- Fills a notch in the lower edge of a robot's front cover, at the right-hand corner, just above the bumper.
- Datum: the robot's centre at floor level; sizes are to the right and forward.
- The notch reaches up to 76 mm. It runs from the front panel's end, 227.9 mm to the right, round the corner to 180 mm forward on the side, or 179.2 mm at its foot.
- Above the notch the panel runs on to 284 mm to the right, from an inside corner of 4.6 mm radius at a height of 77.1 mm.
- The bumper's top is at 55.5 mm. It ends 286 mm forward on the side; from there back, the frame's cast wall lies under the notch, with its top at 56 mm.
- The cover's wall is 3 mm thick. Outside, it stands 323 mm from the middle at a height of 56 mm and 320 at 105, and the corner's radius is about 145 mm.
- Behind the cover there is room for a fixing above the notch.
- It gets brushed by feet and boxes; no other load.
- 3,000 a year, for the right side only.

The strip is a curved wall, 2.4 to 3.5 mm thick, from 56.5 to 75.5 mm above the floor. That leaves 0.5 mm to the frame's cast wall below and to the cover above, and 1 mm to the bumper. Its ends stand 0.9 to 1.4 mm from panel and cover, as the edges on both sides are drafted.

The cast wall sets the height of the foot. Behind the bumper, from 286 to 180 mm forward, a foot at 56 mm would lie on that wall with no gap, and a high casting would push it up and strain its bond. The upper front corner is rounded to 3 mm, which leaves 1.4 mm to the panel's inside corner; a sharp one would come within 0.2 mm of it.

It is moulded in black PC-ABS, tough enough for kicks. Its face follows the cover's shape but lies 2 mm further in.

To hold it, the wall runs on upward behind the cover as a tab, to 86 mm. The tab is 2.1 to 2.7 mm thick, follows the cover's inside and is bonded there, so no screw shows. It runs along the side and into the corner, from 184 to 344 mm forward, and stops short of the strip's ends.

The back is one smooth surface that leans 3.5°. Both halves of the mould can shut along it, and the part needs no slide. The ends have 1° of draft.

The part in CadQuery (millimetres):

```python
"""Right corner strip.

The origin is the robot's centre at floor level, with z up. Forward is -y and the right is -x: the strip is drawn for the left, at +x, and mirrored at the end.
"""

import math
import cadquery as cq

WALL = 3
GAP = 0.5
SKIRT_Z = 56
CREASE_Z = 105
FRONT_WALL = [(SKIRT_Z, (323, 471, 580, 148)), (CREASE_Z, (320, 470, 579, 141))]
CORNER_STRIP = (229, 180, 76)  # x of its front end, y of its side end, its top
STRIP_ROUND = 3  # radius of its upper front corner, which clears the panel's inside corner
STRIP_BACK = (SKIRT_Z - 8, (318.3, 467.1, 576.1, 143.3), 3.5)  # foot, outline and lean of the core behind it, on which the mould shuts


def plan(z, outline, inset=0):
    """The body's outline from above: straight sides, bowed ends and round corners."""
    half, nose, bow, corner = (size - inset for size in outline)
    rise = math.sqrt((bow - corner) ** 2 - (half - corner) ** 2)
    side, grow = nose - bow + rise, bow / (bow - corner)
    x, y = (half - corner) * grow, nose - bow + rise * grow
    return (
        cq.Workplane("XY", origin=(0, 0, z))
        .moveTo(half, -side)
        .lineTo(half, side)
        .tangentArcPoint((x, y), relative=False)
        .threePointArc((0, nose), (-x, y))
        .tangentArcPoint((-half, side), relative=False)
        .lineTo(-half, -side)
        .tangentArcPoint((-x, -y), relative=False)
        .threePointArc((0, -nose), (x, -y))
        .tangentArcPoint((half, -side), relative=False)
        .close()
    )


def hull(rows, inset=0):
    """A solid through outlines at several heights."""
    wires = [plan(z, outline, inset).val() for z, outline in rows]
    return cq.Workplane(obj=cq.Solid.makeLoft(wires, True))


front, end, top = CORNER_STRIP
foot, back, lean = STRIP_BACK

# what the strip may fill, clear of the frame's wall below and the cover above
notch = (
    cq.Workplane("XY", origin=(front, -500, SKIRT_Z + GAP))
    .rect(400 - front, 500 - end - GAP, centered=False)
    .extrude(top - SKIRT_Z - 2 * GAP, taper=1)
    .faces(">Z")
    .edges("<X")
    .fillet(STRIP_ROUND)
)

# bonded behind the shell
flange = (
    cq.Workplane("XY", origin=(325, -end - 84, top - 2))
    .placeSketch(cq.Sketch().rect(150, 160).vertices().fillet(2))
    .extrude(12, taper=2)
    .intersect(hull(FRONT_WALL, WALL + 0.05))
)

core = plan(foot, back).extrude(CREASE_Z - foot, taper=lean)

strip = hull(FRONT_WALL, 2).intersect(notch).union(flange).cut(core)

result = strip.mirror("YZ")
```
